One shaft must drive both ends of a winding machine in step. Measure from the mouth of the driving socket, which is 17 mm deep. A belt pulley sits on the shaft from 0.5 to 24 mm. A second pulley, 31 mm long, runs in a bearing of its own, which takes its belt's pull. It must slide along the shaft under way of adjustment, with its far end anywhere from 456.5 to 656.5 mm. A bush in a ball bearing carries the end, from 685.5 to 698.5 mm. A closed wall follows at 699.5 mm.

The bores of socket, pulleys and bush will be cut to suit your section, which must lie inside a 15 mm circle.

Peak torque is 10 N m and speed 600 rpm. The first belt pulls sideways with up to 420 N at 8.5 mm. The shaft runs under covers, in dry air. Quantity: 60 a year.

The second pulley has to slide and still be driven at every point of 200 mm. A round shaft would need a keyway milled along much of its length. Bright-drawn hexagon bar drives over its whole length as it comes, and its flats also take set screws.

Twelve millimetres across flats is 13.9 mm across corners, inside the 15 mm circle. Even a 12 mm round would see only 16 × 10,000 / (π × 12³) = 29 MPa at peak torque. The first belt adds 420 × 8.5 = 3.6 N m of bending, about 20 MPa at the corners. Whirling starts near 3,200 rpm by estimate, five times the running speed.

C45 is a common grade in this section and hard enough for a sliding fit. The bar is sawn to 714 mm: 15.5 mm in the socket, and level with the bush's outer end, 1 mm short of the wall. Blackening keeps rust off without building up on the flats.

CAD program (CadQuery, mm):

```python
"""Lay shaft. z = 0 is its end in the socket, 15.5 mm inside the mouth; z runs toward the closed wall.

LAY_Y holds the places of its two ends along the machine; only their difference, the length, counts here.
"""

import math
import cadquery as cq

HEX = 12
LAY_Y = (118, 832)

result = cq.Workplane("XY").polygon(6, HEX / math.cos(math.pi / 6)).extrude(LAY_Y[1] - LAY_Y[0])
```
